Our quadcopter stands on four legs of square tube, 20 mm outside with 1.5 mm walls, cut square and upright. The lower end of each is 20 mm above the ground. Each needs a foot that keeps it from sinking into turf; that is 80 a year.

An M3 screw comes through a 3.4 mm hole in one wall of the tube, 16 mm above its end, and must hold the foot when the aircraft is lifted out of mud. Feet wear and get changed in the field, so the thread has to stand that.

Worst load: a 12 kg aircraft landing on all four feet at twice its weight, 59 N each, which may come on one edge. Wet grass, gravel and tarmac, 0 to 40 °C. Aim for less than 20 kPa under the sole.

A broad sole, a collar and a spigot in one piece, 80 times a year, suit printing in nylon powder; nylon also takes knocks on gravel.

The sole is 68 mm square with its corners cut by 10 mm, so 59 N presses with about 14 kPa. It is 6 mm thick. With the whole load on one edge, 24 mm out from the collar, and only the collar's 20 mm of width counted on to carry it, the bending stress is 59 × 24 / (20 × 6² / 6) = 11.8 MPa, about a quarter of the 45 MPa or so that printed nylon bears. A 1 mm bevel runs round the underside.

The 20 mm collar fills the height up to the tube's end, so the tube stands on it and the screw carries no landing load. Above it a 16.6 mm spigot goes 28 mm into the 17 mm bore, with its top edges bevelled to enter easily. A 4 mm hole in its side, 16 mm up, takes a brass M3 insert, which outlasts a thread in nylon.

The part in OpenSCAD (millimetres):

```openscad
// Foot.

$fn = 96;
eps = 0.01;

SPIGOT_BOND = 0.2;
INSERT_D = 4;  // brass heat-set insert M3
INSERT_L = 4;
TUBE = 20;
TUBE_WALL = 1.5;  // legs
SPIGOT = TUBE - 2 * TUBE_WALL - 2 * SPIGOT_BOND;
LEAD_IN = 1;
FOOT = 68;
FOOT_T = 6;
FOOT_CORNER = 10;
FOOT_COLLAR = 20;
FOOT_SPIGOT = 28;
FOOT_SCREW_Z = 36;
SOLE_FILLET = 4;
SOLE_CHAMFER = 1;

// square block standing on z = 0
module block(side, height) {
    translate([-side / 2, -side / 2, 0])
        cube([side, side, height]);
}

// one rounded corner of the sole, chamfered at the bottom
module sole_corner() {
    cylinder(h = SOLE_CHAMFER, r1 = SOLE_FILLET - SOLE_CHAMFER, r2 = SOLE_FILLET);
    translate([0, 0, SOLE_CHAMFER])
        cylinder(h = FOOT_T - SOLE_CHAMFER, r = SOLE_FILLET);
}

module sole() {
    // fillet centres, inset from the sides and the cut corners
    far = FOOT / 2 - SOLE_FILLET;
    near = FOOT / 2 - FOOT_CORNER - SOLE_FILLET * (sqrt(2) - 1);
    hull()
        for (x = [-1, 1], y = [-1, 1]) {
            translate([x * far, y * near, 0]) sole_corner();
            translate([x * near, y * far, 0]) sole_corner();
        }
}

module spigot() {
    height = FOOT_COLLAR + FOOT_SPIGOT;
    hull() {
        block(SPIGOT, height - LEAD_IN);
        block(SPIGOT - 2 * LEAD_IN, height);
    }
}

difference() {
    union() {
        sole();
        block(TUBE, FOOT_COLLAR);
        spigot();
    }
    translate([0, SPIGOT / 2, FOOT_SCREW_Z])
        rotate([-90, 0, 0])
            translate([0, 0, -(INSERT_L + 4)])
                cylinder(h = INSERT_L + 4 + eps, d = INSERT_D);
}
```
